A tractor implement's headstock needs a cross wall that ties its plates together and carries a valve block and a junction box. Measured from the centre plane and the ground, the side plates' inner faces stand at ±393.5 mm. Sloping roof plates have their undersides at 1,108 mm, 41.5 mm to either side of the centre, and at 880 mm at the side plates. Two mast cheeks, 15 mm thick with inner faces at ±26.5 mm, join its front from 835 mm to its top edge, at 1,108 to 1,118 mm there, and share a top-link pull of 44 kN with the roof. Two inner hitch plates, also 15 mm thick, with inner faces at ±326.5 mm, join its front from 655 mm up to the roof. The 12 kg valve block, centred at (175, 715), has M8 threads at ±108 and ±41 mm; the hose adapters in its back fill ±137 by ±24 mm. The box, centred at (-273, 782), takes M5 screws at ±28 and ±78 mm. Leads to it cross the wall near x = -160, from 680 to 760 mm high. The machine works outdoors, and 20 walls are needed a year.

The wall joins plates that are all welded, so I make it a flat, laser-cut S355 plate, 8 mm thick. Its gable follows the roof's undersides, which lets the roof be welded along the top edge on both sides of the mast.

The valve block covers its own hose side, so the wall gets a 280 × 56 mm window there. That leaves at least 3 mm around the adapters, and 8.5 mm of plate between the window and the M8 clearance holes. The bolts come from behind.

A notch from -215 to 5 mm, open at the bottom, lets the leads through. It stops at 835 mm, exactly where the mast cheeks begin, so it takes nothing from their welds. A second window, 110 × 70 mm, lies higher up. No hose or lead passes through it, so it can be left out.

The junction box is screwed on from the front. Its four M5 holes are tapped in the 8 mm plate, so that nobody has to hold nuts behind it. That is done in a jig after welding, and the holes are masked for powder coating.

The model, in build123d:

```python
"""Back wall, drawn lying flat: x runs across from the centre plane, y is the height over the ground, and z points forward from the rear face."""

import math
from build123d import *

CLEAR = {3: 3.4, 4: 4.5, 5: 5.5, 6: 6.6, 8: 9, 10: 11, 12: 13.5, 16: 17.5, 20: 22}  # clearance holes, ISO 273
SKIN_T = 8
SIDE_X = 393.5
SHOULDER_X = SIDE_X + 10
SHOULDER_Z = 873
SHOULDER_SLOPE = 33


def under_shoulder(x):
    return SHOULDER_Z + (SHOULDER_X - x) * math.tan(math.radians(SHOULDER_SLOPE))


WALL_FOOT_Z = 655
BACK_WALL = [(-SIDE_X, WALL_FOOT_Z), (-215, WALL_FOOT_Z), (-215, 835, 20), (5, 835, 20), (5, WALL_FOOT_Z), (SIDE_X, WALL_FOOT_Z), (SIDE_X, under_shoulder(SIDE_X)), (0, under_shoulder(0), 30), (-SIDE_X, under_shoulder(SIDE_X))]
BOX_AT = (-273, 782)
BOX_SCREWS = [(x, z) for x in (-28, 28) for z in (-78, 78)]
VALVE_AT = (175, 715)
WALL_WINDOWS = [(-125, 965, 110, 70, 20), (*VALVE_AT, 280, 56, 8)]  # centre, size, radius; the valve block's hoses pass through the second
VALVE_SCREWS = [(x, z) for x in (-108, 108) for z in (-41, 41)]


def shape(corners, holes=(), windows=()):
    """A flat outline with its round holes and its windows (u, v, width, height, radius)."""
    with BuildSketch() as sketch:
        with BuildLine():
            Polyline(*[corner[:2] for corner in corners], close=True)
        make_face()
        for u, v, *radius in corners:
            if radius:
                fillet(sketch.vertices().sort_by_distance((u, v, 0))[0], radius[0])
        for u, v, d in holes:
            with Locations((u, v)):
                Circle(d / 2, mode=Mode.SUBTRACT)
        for u, v, width, height, radius in windows:
            with Locations((u, v)):
                RectangleRounded(width, height, radius, mode=Mode.SUBTRACT)
    return sketch.sketch


def sized(points, d, at=(0, 0)):
    return [(at[0] + u, at[1] + v, d) for u, v in points]


def rod(start, way, d, length, mode=Mode.ADD):
    with Locations(Plane(start, z_dir=way)):
        Cylinder(d / 2, length, align=(Align.CENTER, Align.CENTER, Align.MIN), mode=mode)


def drill(start, way, d, depth):
    rod(start, way, d, depth, Mode.SUBTRACT)


Z = Vector(0, 0, 1)

with BuildPart() as part:
    extrude(shape(BACK_WALL, sized(VALVE_SCREWS, CLEAR[8], VALVE_AT), WALL_WINDOWS), SKIN_T)
    for x, z, d in sized(BOX_SCREWS, 5, BOX_AT):
        drill((x, z, 0), Z, d, SKIN_T)

result = part.part
```
